Near the tip of a hollow tail panel, a rib must keep two 0.5 mm plastic skins in their symmetrical section and pass about 20 N of air load to the spar; 80 are needed a year, each as light as possible. The section's chord is 198 mm here and its greatest thickness about 26 mm; measured from the leading edge on the mid-plane, a 6 mm round nose rod has its centre at 3.7 mm, the 14 mm spar tube its centre at 29.5 mm, and an upright web stands with its front face 130 mm back. No cable passes at this station.

With only 20 N to carry, the least wood that can be handled and glued is enough. I laser-cut the rib from 3 mm birch plywood and varnish it.

The outline lies 0.7 mm inside the section, for the skin and its glue line. It ends just ahead of the web, so the rib is about 129 mm long and leaves the space behind free. The front has a rounded notch 6.3 mm wide that takes the nose rod from ahead.

The spar's hole is 14.2 mm, which lets the rib slide along the tube before it is bonded. About 5 mm of wood remains above and below it. Behind the spar, three holes of 14, 10 and 8 mm follow the falling height. They leave at least 3 mm to the skins and 7 mm between holes.

The model, in build123d:

```python
"""Fourth tail rib.

x runs aft, with the section's leading edge at x = -213.5; z = 0 is the mid-plane, and the rib's thickness lies about y = 0.
"""

import math
from bisect import bisect
from collections import namedtuple
from itertools import pairwise
from build123d import *

TAIL_SKIN = 0.5
BOND, PLAY, SLACK = 0.1, 0.2, 0.3  # glue line; play of a bonded seat or slot; play of the notch round the nose rod
FILL = 0.19
NOSE_FILL = 0.16
WEB = 3
TAIL_FLANK = ((0.03, 0.038, 24), (0.2, 4.2))
EDGE = 1  # half the trailing edge's thickness
Panel = namedtuple("Panel", "top bottom y chord edge skin")
RIB_LAND = 7
NOSE_SPAR_D = 8
CONDUITS = {"centre": (34.5, 29), "outer": (21.2, 16.5), "tail": (13, 10)}
LATCH_DEPTH = 12
LATCH_NECK = 22
Flap = namedtuple("Flap", "panel chord length first reach travel lug")
HORN_T = 2.5
BALL_W = 3.5
HINGE_T = 2
END_T = 1
END_GAP = 2
HORN_Y = BALL_W + HORN_T / 2
TAIL = Panel(TAIL_FLANK, TAIL_FLANK, (-1022, -45), (188, 243), (-19, 0), TAIL_SKIN)
RUDDERVATOR = Flap(TAIL, 58, 391, -815, 48, 25, HINGE_T)
TAIL_SPAR_X = -184
TAIL_TUBE = (14, 1)
TAIL_LOOM_X = -165
TAIL_BAY_RIBS_Y = (-250, -450, -660, -845)
TAIL_NOSE_D = 6


def sin(degrees):
    return math.sin(math.radians(degrees))


def cos(degrees):
    return math.cos(math.radians(degrees))


def tan(degrees):
    return math.tan(math.radians(degrees))


def point(place, x=0, y=0, z=0):
    return (place * Pos(x, y, z)).position


def crossing(p, a, q, b):
    """Where the line from p along a meets the line from q along b, in XY."""
    return p + a * ((q - p).cross(b).Z / a.cross(b).Z)


def curve(points):
    """A straight line through two points, or a conic from three."""
    return Edge.make_line(*points) if len(points) == 2 else Edge.make_bezier(*points)


def along(spans, steps=24):
    """Points on a chain of lines and conics."""
    out = []
    for span in spans:
        p, corner, q = span if len(span) == 3 else (span[0], (span[0] + span[1]) / 2, span[1])
        out += [p * (1 - t) ** 2 + corner * (2 * t * (1 - t)) + q * t**2 for t in (k / steps for k in range(steps))]
    return [*out, spans[-1][-1]]


def between(table, x):
    """y at x, from points (x, y) in rising order."""
    k = min(max(bisect([p[0] for p in table], x), 1), len(table) - 1)
    (x0, y0), (x1, y1) = table[k - 1], table[k]
    return y0 + (y1 - y0) * (x - x0) / (x1 - x0)


def outline_face(spans):
    return Face(Wire([curve(span) for span in spans]))


def chord_at(panel, y):
    return between(list(zip(panel.y, panel.chord)), y)


def edge_at(panel, y):
    return between(list(zip(panel.y, panel.edge)), y)


def arch(foil, chord, inset=0.0, aft=0.0, full=1.0):
    """One side of a section, from the nose to aft ahead of the trailing edge (x = 0), as conics and a straight flank; full flattens it."""
    *nose, (start, flank) = foil
    knots = [*((chord * (s - 1), chord * h, slope) for s, h, slope in nose), (chord * (start - 1), EDGE + chord * (1 - start) * tan(flank), -flank)]
    knots = [(-chord, 0, 90), *((x, EDGE + (z - EDGE) * full, math.degrees(math.atan(full * tan(slope)))) for x, z, slope in knots)]
    ways = [Vector(cos(slope), sin(slope)) for _, _, slope in knots]
    points = [Vector(x + inset * way.Y, z - inset * way.X) for (x, z, _), way in zip(knots, ways)]
    spans = [(p, crossing(p, a, q, b), q) for (p, a), (q, b) in pairwise(zip(points, ways))]
    return [*spans, (points[-1], Vector(-aft, EDGE + aft * full * tan(flank) - inset / ways[-1].X))]


def height(panel, face, x, y, inset=0.0):
    """z of a panel's upper (face 1) or lower (face -1) surface."""
    spans = arch(panel.top if face > 0 else panel.bottom, chord_at(panel, y), inset)
    return face * between([(p.X, p.Y) for p in along(spans)], x - edge_at(panel, y))


def section(panel, y, inset=0.0, aft=0.0, chord=None, full=1.0):
    """A closed section in the plane y = 0."""
    top, bottom = ([[Vector(p.X + edge_at(panel, y), 0, face * p.Y) for p in span] for span in arch(foil, chord or chord_at(panel, y), inset, aft, full)] for foil, face in ((panel.top, 1), (panel.bottom, -1)))
    return outline_face([*top, (top[-1][-1], bottom[-1][-1]), *(span[::-1] for span in bottom[::-1])])


def flank_frame(panel, face, y):
    """On a panel's flat flank at the trailing edge: x aft, y along the edge, z upward."""
    angle = (panel.top if face > 0 else panel.bottom)[-1][1]
    edge = Vector(panel.edge[1] - panel.edge[0], panel.y[1] - panel.y[0]).normalized()
    normal = Vector(cos(angle), 0, -face * sin(angle)).cross(edge).normalized()
    return Location(Plane((edge_at(panel, y), y, face * EDGE), edge.cross(normal), normal))


def wedge(flap):
    return flap.panel.top[-1][1] + flap.panel.bottom[-1][1]


def hinge_height(flap):
    """The radius of a control surface's nose, which touches both flanks."""
    return (flap.chord + 2 * EDGE / tan(wedge(flap))) * tan(wedge(flap) / 2)


def pitch(flap):
    return flap.length + HINGE_T + 2 * (END_T + END_GAP)


def linkage_frames(flap):
    """One for each surface: on the lower flank under the hinge, in the plane of the push rod."""
    first = flank_frame(flap.panel, -1, flap.first) * Pos(-flap.chord, 0, 0)
    return [first, first * Pos(0, pitch(flap), 0)]


def hinge_frames(flap):
    return [linkage_frames(flap)[0] * Pos(0, HORN_Y + (k - 0.5) * pitch(flap), 0) for k in range(3)]


def plan(place, x=0, y=0, z=0):
    """A place as it is seen square to the chord."""
    at, way = point(place, x, y, z), Plane(place).y_dir
    return Location((at.X, at.Y, 0), (0, 0, math.degrees(math.atan2(-way.X, way.Y))))


def lightening(panel, y, x, margin=10):
    """A round hole halfway between the skins."""
    top, bottom = height(panel, 1, x, y), height(panel, -1, x, y)
    return x, (top + bottom) / 2, 2 * round((top - bottom) / 2 - margin)


def lightened(panel, y, holes, start, aft):
    """A rib's holes, with as many lightening holes as fit between them, from start behind the nose to aft ahead of the trailing edge."""
    holes, edge = list(holes), edge_at(panel, y)
    for x in range(round(edge - chord_at(panel, y)) + start, round(edge - aft), 4):
        _, z, d = lightening(panel, y, x, RIB_LAND if panel != TAIL else 4)
        if d >= 8 and x + d / 2 < edge - aft - RIB_LAND and all(math.dist((x, z), (u, v)) > (d + size) / 2 + RIB_LAND for u, v, size in holes):
            holes.append((x, z, d))
    return holes


def nose_d(panel):
    return TAIL_NOSE_D if panel == TAIL else NOSE_SPAR_D


def nose_at(panel, y):
    """On the axis of the dowel to which both skins are bonded at their seam."""
    glue = FILL if panel == TAIL else NOSE_FILL
    return Vector(edge_at(panel, y) - chord_at(panel, y) + panel.skin + glue + nose_d(panel) / 2, y, 0)


def edge_frame(flap, place):
    """On the trailing edge behind a place: x aft and square to the edge, z square to the chord."""
    return plan(place, flap.chord, 0, EDGE)


def hinge_at(flap):
    """The hinge's axis in an edge frame, as (x, z)."""
    frame = hinge_frames(flap)[0]
    at = point(edge_frame(flap, frame).inverse() * frame, 0, 0, hinge_height(flap))
    return at.X, at.Z


def web_x(flap):
    """The rear web's back face, in an edge frame."""
    return round(hinge_at(flap)[0] - hinge_height(flap) - 1.5, 1)


def rib(panel, y, thickness, aft, holes, notch=None, slot=None, tab=None, nose=False):
    """Flat, about y = 0; its outline is that of its narrower face. slot and tab: x, z, length, height. nose: notched for the nose spar."""
    narrow = min((y - thickness / 2, y + thickness / 2), key=lambda at: chord_at(panel, at))
    with BuildPart() as p:
        extrude(section(panel, narrow, panel.skin + FILL, aft), amount=thickness / 2, both=True)
        if tab:
            with Locations((tab[0], 0, tab[1])):
                Box(tab[2], thickness, tab[3])
        with BuildSketch(Plane.XZ):
            for x, z, d in holes:
                with Locations((x, z)):
                    Circle(d / 2)
            if notch:
                with Locations((notch.X, notch.Z)):
                    Rectangle(LATCH_NECK + 2 * BOND, 2 * (LATCH_DEPTH + BOND))
            if slot:
                with Locations(slot[:2]):
                    Rectangle(*slot[2:])
            if nose:
                with Locations((nose_at(panel, y).X - 10, 0)):
                    SlotCenterToCenter(20, nose_d(panel) + SLACK)
        extrude(amount=thickness, both=True, mode=Mode.SUBTRACT)
    return p.part


def to_web(flap):
    """From the trailing edge to where a rib butts against the rear web."""
    return WEB + BOND + 0.15 - web_x(flap)


k = 3

y = TAIL_BAY_RIBS_Y[k]
holes = [(TAIL_SPAR_X, 0, TAIL_TUBE[0] + PLAY), *[(TAIL_LOOM_X, 0, CONDUITS["tail"][0] + PLAY)] * (y > RUDDERVATOR.first)]

result = rib(TAIL, y, WEB, to_web(RUDDERVATOR), lightened(TAIL, y, holes, 60, to_web(RUDDERVATOR)), nose=True)
```
